A drone's propeller blades swing on pivots so that they fold, and in flight each pulls outward with 2,200 N. The blade's root is 8 mm thick with a 10.1 mm hole, and has a 0.5 mm friction washer on each face. It lies between a hub and a top plate, each with a seat 10.1 across and 1.5 deep in line with that hole. An M5 screw runs through everything and clamps the root between the two; it must not feel the pull. Design the piece on which the blade turns, for wet chemical service and 8,000 a year.

The pull has to go from blade to hub and plate without touching the screw, so I make a plain steel bush that stands in both seats. It is turned from 303 stainless bar, which won't rust fast in the blade.

The outside is 10 mm, a running fit in the blade. The bore is 5.3, so the screw passes clear. From seat floor to seat floor is 9 + 3 = 12 mm; I make the bush 11.8. At full length it would take the screw's clamping itself and leave none for the washers.

Each end carries 1,100 N. Over a ring of 56 mm² that is 20 MPa in shear, and bending between the seats adds about 40 MPa, both low for this steel. Outer chamfers of 0.3 mm lead it into the seats and take little from their shallow depth.

The part in build123d (millimetres):

```python
"""Blade bush."""

import math
from build123d import *

BUSH_D = 10
BUSH_BORE = 5.3
BUSH_CHAMFER = 0.3
ROOT_T = 8
WASHER_T = 0.5
BUSH_SHORT = 0.2
BUSH_SEAT_H = 1.5
HUB_GAP = 2 * WASHER_T + ROOT_T
BUSH_L = HUB_GAP + 2 * BUSH_SEAT_H - BUSH_SHORT


def tan(a):
    return math.tan(math.radians(a))


def rounds(spots, d, z0, z1, draft=0, plane=Plane.XY, mode=Mode.ADD):
    """Feature: round bosses from z0 to z1, d across at z0 and narrowing by the draft."""
    way, length = plane.z_dir * (1 if z1 > z0 else -1), abs(z1 - z0)
    seats = [Plane(plane.from_local_coords((x, y, z0)), x_dir=plane.x_dir, z_dir=way) for x, y in spots]
    add([Solid.make_cone(d / 2, d / 2 - length * tan(draft), length, s) if draft else Solid.make_cylinder(d / 2, length, s) for s in seats], mode=mode)


def holes(spots, d, z0, z1, draft=0, plane=Plane.XY):
    """Feature: round holes from z0 to z1."""
    rounds(spots, d, z0, z1, draft, plane, Mode.SUBTRACT)


MIDDLE = [(0, 0)]

with BuildPart() as bush:
    rounds(MIDDLE, BUSH_D, 0, BUSH_L)
    chamfer(bush.edges().filter_by(GeomType.CIRCLE), BUSH_CHAMFER)
    holes(MIDDLE, BUSH_BORE, 0, BUSH_L)

result = bush.part
```
